A service robot's skirt needs a dark panel on its front that carries three ultrasonic sensors. Heights are above the floor, y is from the middle plane.

- The skirt is a 2.5 mm shell, curved both ways. At height 428 its front lies 174 ahead of the column's axis and it is about 108 half wide; at 652, 134 and 116. Its section is a squarish ellipse (exponent about 2.5).
- The sensors are cylinders 16 in diameter and 18 long. They sit at y 0, height 590, and at y ±29, height 500, look out square to the skirt, and stand 2 proud of its surface. The skirt has a 30 mm opening at each.
- Free area on the skirt: heights 370 to 720.

The panel only sees knocks from hands and bags, in dry rooms. The skirt's outside can't take screws. We build 20 a year.

At 20 a year a doubly curved panel with three angled sockets doesn't pay for a mould, so I print it in PA12 powder, then fill and paint it black. It is a 2 mm skin that follows the skirt with 0.1 mm left for adhesive, which avoids screws.

The outline is a trapezium from height 428 to 652, 104 wide at the foot and 138 at the top, with 24 mm corners. All three sensors lie well inside it. A 22 mm boss behind each one passes through the skirt's 30 mm opening with 4 mm all round, and reaches 10 below the skirt's surface.

The bores are drawn 16.1, but powder printing can stray by 0.3, so one may come out at 15.8, which is 0.2 too tight for its sensor. Each is therefore reamed to 16.1 after painting; then the sensors slide in and are bonded. Each boss stands square to the skin at its own place, so it aims its sensor without a bracket. The panel's face lies 2.1 above the skirt, almost flush with the sensors' fronts.

CAD program (CadQuery, mm):

```python
"""Front panel."""

import math
import cadquery as cq

FAR = 400
SKIRT = ((260, -200, 116, 106, 2.7, 2.4), (350, -187, 109, 106, 2.7, 2.4), (450, -170, 100, 109, 2.6, 2.4), (600, -143, 88, 114, 2.5, 2.4),
         (700, -126, 82, 117, 2.4, 2.4), (760, -118, 74, 110, 2.4, 2.4), (820, -113, 66, 102, 2.4, 2.4), (880, -112, 66, 104, 2.4, 2.4),
         (940, -112, 67, 108, 2.4, 2.4), (1020, -112, 68, 110, 2.4, 2.4))
SEAM_DRAFT = 0.05  # the skirt's halves leave their tools along x
PANEL = 2
BOND = 0.1
FRONT_PANEL = ((69, 652), (52, 428), 24)  # top corner and bottom corner (y, z), corner radius
SONAR_AT, SONAR_D = ((0, 590), (-32, 500), (32, 500)), 16


def rounds(spots, d, start, end):
    """Cylinders at spots (a point and an axis each), from start to end along the axis."""
    return [cq.Workplane(cq.Plane(origin=point + axis * start, normal=axis)).circle(d / 2).extrude(end - start) for point, axis in spots]


def polar(r, angle):
    return r * math.cos(math.radians(angle)), r * math.sin(math.radians(angle))


def spread(start, end, count):
    return tuple(start + (end - start) * k / (count - 1) for k in range(count))


def row_at(rows, z):
    """The row at height z, on curves that pass through the given rows and never overshoot them."""
    k = min(max(sum(r[0] <= z for r in rows) - 1, 0), len(rows) - 2)
    step = rows[k + 1][0] - rows[k][0]
    t, out = (z - rows[k][0]) / step, []
    for i in range(1, len(rows[0])):
        before, here, after = ((rows[j + 1][i] - rows[j][i]) / (rows[j + 1][0] - rows[j][0]) for j in (max(k - 1, 0), k, min(k + 1, len(rows) - 2)))
        p, q = (2 * a * here / (a + here) if a * here > 0 else 0 for a in (before, after))
        out.append((1 + 2 * t) * (1 - t) ** 2 * rows[k][i] + t * (1 - t) ** 2 * step * p + t * t * (3 - 2 * t) * rows[k + 1][i] + t * t * (t - 1) * step * q)
    return out


def skin_point(rows, z, angle):
    """The skin at height z and an angle from the front (0) over the right side (90) to the back (180)."""
    front, back, half, n_front, n_back = row_at(rows, z)
    c, s = polar(1, angle)
    n = n_front if c > 0 else n_back
    full = (abs(c) ** n + abs(s) ** n) ** (-1 / n)
    reach = (front if c > 0 else back) * abs(c) * full
    return cq.Vector(reach, (half - SEAM_DRAFT * abs(reach)) * s * full, z)


def skin_normal(rows, z, angle):
    up = skin_point(rows, z + 0.5, angle) - skin_point(rows, z - 0.5, angle)
    along = skin_point(rows, z, angle + 0.5) - skin_point(rows, z, angle - 0.5)
    return up.cross(along).normalized()


def skin_spot(rows, angle, z):
    """A point on the skin, and the way out there."""
    return skin_point(rows, z, angle), skin_normal(rows, z, angle)


def contour(rows, z, angles, depth):
    """Points of the section at z that lie depth under the skin."""
    points = []
    for angle in angles:
        point, normal = skin_spot(rows, angle, z)
        across = cq.Vector(normal.x, normal.y, 0)
        points.append(point - across * (depth / (1 - normal.z ** 2)))
    return points


def levels(z0, z1, step=18):
    """Heights for a loft that is trimmed to z0 and z1 afterwards."""
    return spread(z0 - step, z1 + step, round((z1 - z0) / step) + 3)


def layer(rows, heights, angles, outer, inner):
    """A piece of wall that follows the skin between two depths (negative: above it)."""
    wires, knots = [], [float(k) for k in range(len(angles))]
    for z in heights:
        a = contour(rows, z, angles, outer)
        b = contour(rows, z, angles, inner)
        wires.append(cq.Wire.assembleEdges([
            cq.Edge.makeSpline(a, parameters=knots),
            cq.Edge.makeLine(a[-1], b[-1]),
            cq.Edge.makeSpline(b[::-1], parameters=knots),
            cq.Edge.makeLine(b[0], a[0]),
        ]))
    return cq.Solid.makeLoft(wires)


def sonar_spot(y, z):
    """A sensor's place on the skirt; y only sets its angle from the front, so that 32 at height 500 comes out at 29."""
    angle = math.degrees(math.atan2(y / row_at(SKIRT, z)[2], 1))
    return skin_spot(SKIRT, angle, z)


def make_front_panel():
    """The black panel on the skirt, which carries the ultrasonic sensors."""
    (top_y, top_z), (foot_y, foot_z), r = FRONT_PANEL
    outline = (
        cq.Workplane("YZ")
        .polyline([(-foot_y, foot_z), (foot_y, foot_z), (top_y, top_z), (-top_y, top_z)])
        .close()
        .extrude(-FAR)
        .edges("|X")
        .fillet(r)
    )
    wall = layer(SKIRT, levels(foot_z, top_z), spread(-48, 48, 17), -PANEL - BOND, -BOND)
    panel = cq.Workplane(obj=wall).intersect(outline)
    sonars = [sonar_spot(*at) for at in SONAR_AT]
    for boss in rounds(sonars, 22, -10, 1):
        panel = panel.union(boss)
    for hole in rounds(sonars, SONAR_D + 0.1, -11, 5):
        panel = panel.cut(hole)
    return panel


result = make_front_panel()
```
